- Links a gearmotor, a handwheel and a worm on one axis, so that either motor or hand can turn a water cannon.
- Datum: outer face of the gearmotor's hollow output; plus is outward.
- The output's bore is 12 mm, with a 3 mm cross hole at −4.
- Worm: already in its bearings, its end at −55, with a slot 5 mm wide and 6 deep across it.
- Handwheel: its hub starts at +20, bore 10 mm and 19 deep, with a 3 mm cross hole at +26.
- This part goes in from outside, after worm and gearmotor, and must come out again to free the gearmotor.
- A hard pull on the handwheel gives 10 Nm; the motor gives 1.4 Nm, and about 2 Nm at its peak. Up to 250 rpm.
- Outdoors and wet. 100 a year.

Since the part enters through the gearmotor, everything on its inner side must pass a 12 mm bore. The shank is 11.95 mm and ends in a tang that drops into the worm's slot. A 16 mm shoulder stops it on the output's face, and a 9.95 mm spigot, 18 mm long, takes the handwheel. Two 3 mm cross holes take spring pins, so a punch frees it.

The tang is 4.9 mm thick in the 5 mm slot. Its tip stops 1 mm above the slot's floor, so the shoulder seats first. The flats run out in a 5 mm radius, which leaves no sharp corner at the root.

At 10 Nm the tang sees about 150 MPa in shear. C45 yields near 340 MPa in tension, or 196 in shear, so plain bright bar is strong enough. It is turned, and the tang is milled.

Left bare, C45 rusts in the wet, and with only 0.05 mm of play the shank would seize in the output's bore, where driving out the pin no longer frees it. So shank, tang and spigot are greased at assembly, and the shoulder's rim is painted.

The model, in CadQuery:

```python
"""Slew stem."""

import cadquery as cq

SIDES = (1, -1)  # right, left
WORM_END = 65
DRIVE_PIN = 116
STEM_AT = 120
STEM_D = 16
STEM_PIN = 6
QUILL_D, WORM_SLOT, TANG_T, TANG_R, TANG_GAP = 11.95, (5, 6), 4.9, 5, 1  # what enters the gearmotor's bore; the slot in the worm's end, wide and deep; the stem's tang in it
TANG_TIP = WORM_END - WORM_SLOT[1] + TANG_GAP - STEM_AT
SLEW_WHEEL_AT = 140

wheel_at = SLEW_WHEEL_AT

long = wheel_at - STEM_AT
stem = (
    cq.Workplane("XZ")
    .polyline([
        (0, TANG_TIP),
        (QUILL_D / 2, TANG_TIP),
        (QUILL_D / 2, 0),
        (STEM_D / 2, 0),
        (STEM_D / 2, long),
        (9.95 / 2, long),
        (9.95 / 2, long + 18),
        (0, long + 18),
    ])
    .close()
    .revolve(360, (0, 0, 0), (0, 1, 0))
    .faces("<Z or >Z")
    .edges()
    .chamfer(0.5)
)

# the tang's flats and their run-out
flats = (
    cq.Workplane("YZ")
    .pushPoints([(s * (TANG_T / 2 + TANG_R), TANG_TIP) for s in SIDES])
    .slot2D(2 * WORM_SLOT[1] + 2 * TANG_R, 2 * TANG_R, 90)
    .extrude(QUILL_D, both=True)
)

pins = (
    cq.Workplane("YZ")
    .pushPoints([(0, z) for z in (DRIVE_PIN - STEM_AT, long + STEM_PIN)])
    .circle(3 / 2)
    .extrude(STEM_D, both=True)
)

result = stem.cut(flats).cut(pins)
```
